Two hundred pipettors a year need a moving block that joins the plate holding 96 plungers to the slide that drives it. With the datum at the centre of the block's underside (x right, y rear, z up), the 132 × 76 mm plate below has M3 threads at (±36, 0), (±36, ±27) and (±61, ±27), and 4 mm dowels standing 8 mm proud at (±61, 14). The slide bolts on behind, at y = 38, with M4 threads at x = ±22, z = 8.5 and 17.5, and equal dowels at x = ±15, z = 4.5; either pair's spacing may be off by 0.1 mm. At the top of the stroke 32 mm is left under a fixed plate, including a rubber buffer at (0, 10). The drive pushes with up to 450 N, a foam pad below presses up with 576 N, and the weight hangs ahead of the guide.

The block must stay flat over the pad yet hang as little weight as possible ahead of the guide. I mill it from 6061-T6 at 132 × 76 × 26 mm, which leaves 6 mm for the buffer.

Five 18 mm bores run in from the front, 68 mm deep at 24 mm pitch. They remove about 0.23 kg and leave 4 mm above and below, and an 8 mm wall at the rear for the slide. The slide's screws go in through two of these bores, so they need no access holes of their own. The M3 screws at x = ±36 pass through the 6 mm webs between bores.

Each pair of dowels meets one reamed hole and one slot, 4.6 × 4.03 mm, that points at the hole. The slot gives 0.3 mm either way along the pair, so a spacing error of 0.1 mm can't jam it, while the position across stays held.

The model, in CadQuery:

```python
"""Piston block."""

import cadquery as cq

UP = (0, 0, 1)
RIGHT = (1, 0, 0)
FRONT = (0, -1, 0)
SIDES = (-1, 1)
CLEAR = {3: 3.4, 4: 4.5, 5: 5.5}
CBORE = {3: 6, 4: 7.5}
LEAD_IN = 0.4
WELL_PITCH = 9
PUMP_Z = 128
PUMP_H = 44
PUMP_HALF = 66
DOWEL_D = 4
DOWEL_L = 16
DOWEL_SEAT, DOWEL_SLOT_L, DOWEL_SLOT_W, DOWEL_SLOT_DEPTH = DOWEL_L / 2 + 1, 4.6, 4.03, DOWEL_L / 2 + 0.5
SEAL_PLATE_T = 3
MOVING_HALF = 38
EJECT = 8
EJECT_GAP = 1
PISTON_PLATE_Z = PUMP_Z + PUMP_H + SEAL_PLATE_T + 1 + EJECT + EJECT_GAP
PISTON_PLATE_T, PISTON_BLOCK_H, PISTON_DOWEL_Y = 8, 26, 14
PISTON_BLOCK_Z = PISTON_PLATE_Z + PISTON_PLATE_T
ISLAND_X, LAND_X, PISTON_SCREW_Y = 4 * WELL_PITCH, 61, 3 * WELL_PITCH
ISLANDS = [(s * ISLAND_X, k * PISTON_SCREW_Y) for s in SIDES for k in (-1, 0, 1)]
PISTON_SCREWS = ISLANDS + [(a * LAND_X, b * PISTON_SCREW_Y) for a in SIDES for b in SIDES]
LIGHTENING_D, LIGHTENING_PITCH, LIGHTENING_WALL = 18, 24, 8
SLIDE_SCREW_X, SLIDE_SCREW_PITCH, SLIDE_DOWEL_X, SLIDE_DOWEL_Z = 22, 9, 15, 197.5


def dowel_seat(body, face, at):
    """Drills and reams a dowel hole, with its lead-in, in a face of the body."""
    return (
        body.faces(face).workplane(origin=at)
        .cskHole(DOWEL_D, DOWEL_D + 2 * LEAD_IN, 90, DOWEL_SEAT - 0.5)
        .faces(face).workplane(origin=at)
        .hole(DOWEL_D - 0.3, DOWEL_SEAT)
    )


def dowel_slot(at, inward):
    """The tool for a slot along x, with its lead-in."""
    mouth = cq.Plane(at, RIGHT, inward)
    slot = cq.Workplane(mouth).slot2D(DOWEL_SLOT_L, DOWEL_SLOT_W).extrude(DOWEL_SLOT_DEPTH)
    lead_in = (
        cq.Workplane(mouth)
        .slot2D(DOWEL_SLOT_L + 2 * LEAD_IN, DOWEL_SLOT_W + 2 * LEAD_IN)
        .extrude(2 * LEAD_IN, taper=45)
    )
    return slot.union(lead_in)


PISTON_SCREW_SUNK = 3.2
UNDER_SEAT, UNDER_SLOT = [(s * LAND_X, PISTON_DOWEL_Y, 0) for s in SIDES]
REAR_SEAT, REAR_SLOT = [(s * SLIDE_DOWEL_X, MOVING_HALF, SLIDE_DOWEL_Z - PISTON_BLOCK_Z) for s in SIDES]
MID_HEIGHT = (0, 0, PISTON_BLOCK_H / 2)

body = (
    cq.Workplane("XY")
    .box(2 * PUMP_HALF, 2 * MOVING_HALF, PISTON_BLOCK_H, centered=(True, True, False))
    # piston screws
    .faces(">Z").workplane(origin=(0, 0, 0))
    .pushPoints(PISTON_SCREWS)
    .cboreHole(CLEAR[3], CBORE[3], PISTON_SCREW_SUNK)
    # lightening pockets
    .faces("<Y").workplane(origin=MID_HEIGHT)
    .rarray(LIGHTENING_PITCH, 1, 5, 1)
    .hole(LIGHTENING_D, 2 * MOVING_HALF - LIGHTENING_WALL)
    # slide screws
    .faces(">Y").workplane(origin=MID_HEIGHT)
    .rarray(2 * SLIDE_SCREW_X, SLIDE_SCREW_PITCH, 2, 2)
    .hole(CLEAR[4], LIGHTENING_WALL)
)
body = dowel_seat(body, "<Z", UNDER_SEAT)
body = dowel_seat(body, ">Y", REAR_SEAT)
body = body.cut(dowel_slot(UNDER_SLOT, UP)).cut(dowel_slot(REAR_SLOT, FRONT))

result = body
```
